We need the hub that joins a bought wheel to a robot's axle, 80 a year.

Datum is the wheel's centre plane; plus points outward. The wheel is a split rim, 4 mm thick at the middle (−2 to +2), with a 30 mm centre hole and four 9 mm holes on a 64 mm circle. On its inner side the rim leaves a well 98 mm across. It carries a pneumatic tyre, and the screws through those four holes are all that holds its two halves together. The axle is 20 mm with a 6 × 6 key from −34 to −6. A spacer tube of 25 mm ends at −44 and pushes against your part. The axle steps down to an M16 thread at +4; the nut's washer, 30 mm across, must press on your part and not on that step.

One wheel may take the whole side's peak torque, 55 N m, and half the robot's weight, 440 N. It works outdoors, and wheels are changed with hand tools.

Torque enters at the key and leaves at the rim, so the part is a keyed tube with a flange. I turn it from 7075: the key presses with 55/0.010 = 5.5 kN on about 55 mm² of keyway, 100 MPa, which this alloy bears easily and at a third of steel's weight.

The tube is 34 mm outside, which leaves 4.2 mm over the keyway. It starts at −44 against the spacer and ends at +6, so the washer clamps it 2 mm before it could reach the axle's step.

The flange is 80 mm across and fits the rim's well. It is 12 mm thick, so the M8 threads are one and a half diameters deep, and the screws need no loose nuts behind the rim. But the same four screws hold the rim's halves against the tyre's pressure, and undoing them on a pumped-up wheel can throw the halves apart. Let out all the air first, or leave them alone and take the wheel off with its hub by the M16 nut; the hub can't prevent the mistake, so each rim must get a weatherproof label on its outer face, 28 × 20 mm, that says this, stuck on by whoever screws the wheel together. It fits between two neighbouring screws, whose 14 mm heads leave 64 × sin 45° − 14 = 31 mm. A new tyre goes on without air, and is pumped up only when all four screws are tight. A 29.8 mm pilot enters the rim's centre hole and centres the wheel; the clamped faces carry torque and weight. The keyway is broached right through.

CAD program (CadQuery, mm):

```python
"""Wheel hub. z points outward along the axle from the middle of the robot; the wheel's centre plane, the brief's datum, lies at z = 340."""

import math
import cadquery as cq

LEAD_IN = 0.5
KEY_6 = (6, 3.5, 2.8)


def polar(radius, angle):
    return radius * math.cos(math.radians(angle)), radius * math.sin(math.radians(angle))


def bolt_circle(diameter, count, start=0):
    return [polar(diameter / 2, start + 360 * k / count) for k in range(count)]


AXLE_D = 20
AXLE_OUT = 371
HUB_D = 34
WHEEL_HUB_IN = 296
WHEEL_OUT, WHEEL_HUB_OUT, WHEEL_FLANGE_D, WHEEL_FLANGE_T, WHEEL_PILOT = 340, 346, 80, 12, 30
WHEEL_BOLTS = bolt_circle(64, 4, 45)  # their screws also hold the split rim together: let out all the air before undoing them
RIM_T = 2


def hub_keyway(bore, key):
    """Broached right through, toward +x."""
    return cq.Workplane("XY").box(bore / 2 + key[2], key[0], 4 * AXLE_OUT, centered=(False, True, True))


pilot, flange, face = WHEEL_PILOT / 2 - 0.1, WHEEL_FLANGE_D / 2, WHEEL_OUT - RIM_T
back = face - WHEEL_FLANGE_T

barrel = (
    cq.Workplane("XY", origin=(0, 0, WHEEL_HUB_IN))
    .circle(HUB_D / 2)
    .extrude(back - WHEEL_HUB_IN)
    .faces("<Z")
    .edges()
    .chamfer(1)
)
disc = (
    cq.Workplane("XY", origin=(0, 0, back))
    .circle(flange)
    .extrude(WHEEL_FLANGE_T)
    .edges("%CIRCLE")
    .chamfer(LEAD_IN)
)
spigot = (
    cq.Workplane("XY", origin=(0, 0, face))
    .circle(pilot)
    .extrude(WHEEL_HUB_OUT - face)
    .faces(">Z")
    .edges()
    .chamfer(LEAD_IN)
)

hub = (
    barrel.union(disc)
    .union(spigot)
    .faces(">Z")
    .workplane(origin=(0, 0, 0))
    .hole(AXLE_D)
    .faces("<Z or >Z")
    .edges(cq.selectors.RadiusNthSelector(0))
    .chamfer(LEAD_IN)
    .cut(hub_keyway(AXLE_D, KEY_6))
    .faces(">Z")
    .workplane(origin=(0, 0, 0))
    .pushPoints(WHEEL_BOLTS)
    .hole(8)
)

result = hub
```
